- One sheet of the iron core in a small three-phase outrunner motor. The stack is 2 mm high, and a year takes 80,000 stacks.
- Datum: motor axis.
- Inside: a 5.0 mm aluminium tube, bonded, with a round flute 1.0 wide centred 2.8 from the axis. The sheets must line up by it.
- Outside: fourteen magnets with their inner faces at radius 5.84, turning at 48,000 rpm. Each is about 2.1 wide at the gap, where the field is about 0.8 T.
- Winding: 0.2 mm enamelled wire, laid in through the slot mouths, over a 0.08 mm skin of resin.
- Runs warm; iron loss should stay near 1 W a motor.

Seven pole pairs at 800 turns a second make 5.6 kHz, so eddy currents rule the thickness of the electrical steel. M270-35A is a 0.35 mm grade and stands here for the 0.2 mm grade NO20. At 0.2 mm, ten sheets to a stack, I estimate an eddy loss of 0.8 W. Hysteresis, at some 0.05 J/kg a cycle in 0.73 g of iron, adds 0.2 W, which makes about 1 W in all. Eddy loss grows with the square of thickness, so 0.35 mm sheet would triple it.

Twelve teeth against fourteen poles suit three phases and run smoothly. The outside diameter of 11 leaves a gap of 0.34 to the magnets.

Each tooth is 1.1 wide and gathers one magnet's flux: 0.8 T × 2.1 / 1.1 = 1.5 T. The yoke behind it carries half of that in 0.59 mm, at 1.4 T. Both leave some room for the winding's own field. The slot mouths are 0.7 wide, enough for the wire.

A tab of 0.95 in the bore runs in the flute. At 800,000 sheets a year a progressive die pays, and it cuts bore and rim in one stroke to keep them concentric.

CAD program (build123d, mm):

```python
"""Stator lamination."""

from math import cos, radians, tan
from build123d import *

TUBE_D = 5
GLUE_GAP = 0.03
STATOR_D, STATOR_BORE, TEETH = 11, TUBE_D + GLUE_GAP, 12
SHEET_T = 0.2
KEYWAY_D, KEYWAY_AT, KEY_PLAY = 1, 2.8, 0.05  # a round tab in each sheet's bore runs in the flute of the aluminium tube
YOKE_D, TOOTH_W, SHOE_T, SLOT_GAP = 6.2, 1.1, 0.45, 0.7


def both_sides(half):
    """A closed outline from its half at positive y."""
    return [*half, *((x, -y) for x, y in reversed(half) if y)]


def lamination_slot():
    """Corners of the winding slot that lies on +x, from its root out through its mouth."""
    half = radians(180 / TEETH)
    flank = lambda r: r * tan(half) - TOOTH_W / 2 / cos(half)
    root, shoe = YOKE_D / 2, STATOR_D / 2 - SHOE_T
    return both_sides([(root, flank(root)), (shoe - 0.2, flank(shoe - 0.2)), (shoe, SLOT_GAP / 2), (STATOR_D / 2 + 0.4, SLOT_GAP / 2)])


def lamination_bore():
    with BuildSketch() as bore:
        Circle(STATOR_BORE / 2)
        with Locations((KEYWAY_AT, 0)):
            Circle((KEYWAY_D - KEY_PLAY) / 2, mode=Mode.SUBTRACT)
    return bore.sketch


with BuildPart() as sheet:
    with BuildSketch():
        Circle(STATOR_D / 2)
        add(lamination_bore(), mode=Mode.SUBTRACT)
        with PolarLocations(0, TEETH, 180 / TEETH):
            Polygon(*lamination_slot(), align=None, mode=Mode.SUBTRACT)
    extrude(amount=SHEET_T)

result = sheet.part
```
